Two whip aerials stand on a robot's flat roof, just behind a laser scanner. This part gives them a firm base and shelters the scanner's cable where it enters the roof.

Datum: the midpoint between the aerials on the roof; x across, y backward, in mm.
- Aerials at x = ±66, each with an M10 × 1 stud that reaches 24 below its seat. The stud also passes the 1.9 roof and a 5 nut. Base 14 across.
- Cable slot in the roof: 16 wide, from y = −40 to −4, on the centre line.
- The 6 mm cable arrives from the front, its centre 6 above the roof, and bends down into the slot.
- The scanner's body ends at y = −48.5. Its window begins 17 above the roof and must not be shaded by this part.
- The roof is 160 wide.

Dusty, up to 60 °C and in a magnetic field. 20 a year.

The scanner's window sets the height: 15 mm stays 2 mm below it. Seat, roof and nut then use 21.9 of the stud's 24 mm.

At 20 a year without a mould, I mill the pod from 6061, which is non-magnetic and stiff under the aerials. It measures 156 × 54 mm, within the roof, and ends 9.5 mm behind the scanner.

Solid ends carry the aerials in 10.5 mm holes, so their nuts clamp metal and not a thin shell. Between them a hollow of 104 × 44 mm, 12.5 mm deep, gives the cable room to bend and leaves a 2.5 mm roof. Its 7 mm corners suit a stout cutter.

The cable enters by a notch in the front, 14 mm wide and as deep as the hollow. The slot's tip shows 1 mm before the pod, at that notch, which is open to dust anyway.

The model, in CadQuery:

```python
"""Aerial pod. Carries the front aerials and roofs the lidar's lead.

The origin is the middle of its underside, 12 in front of the brief's datum; x, y and z run alike.
POD_Y and FRONT_AERIAL are measured from the robot's middle.
"""

import cadquery as cq

POD_Y, POD_SIZE = -184, (156, 54, 15)
FRONT_AERIAL = (66, -172)
AERIAL_HOLE = 10.5

FRONT_AERIAL_SPOTS = [(s * FRONT_AERIAL[0], FRONT_AERIAL[1]) for s in (1, -1)]
POD_R, POD_POCKET, POD_POCKET_R, POD_NOTCH = 6, (52, 22, 12.5), 7, (7, 12.5)  # half sizes and depths of the hollow
POD_SPOTS = [(x, y - POD_Y) for x, y in FRONT_AERIAL_SPOTS]

y = POD_SIZE[1] / 2

pocket = (
    cq.Workplane("XY")
    .box(2 * POD_POCKET[0], 2 * POD_POCKET[1], POD_POCKET[2], centered=(True, True, False))
    .edges("|Z")
    .fillet(POD_POCKET_R)
)
notch = cq.Workplane("XY", origin=(0, -y, 0)).box(2 * POD_NOTCH[0], y, POD_NOTCH[1], centered=(True, False, False))

pod = (
    cq.Workplane("XY")
    .box(*POD_SIZE, centered=(True, True, False))
    .edges("|Z")
    .fillet(POD_R)
    .cut(pocket)
    .cut(notch)
    .faces(">Z")
    .workplane(origin=(0, 0, 0))
    .pushPoints(POD_SPOTS)
    .hole(AERIAL_HOLE)
)

result = pod
```
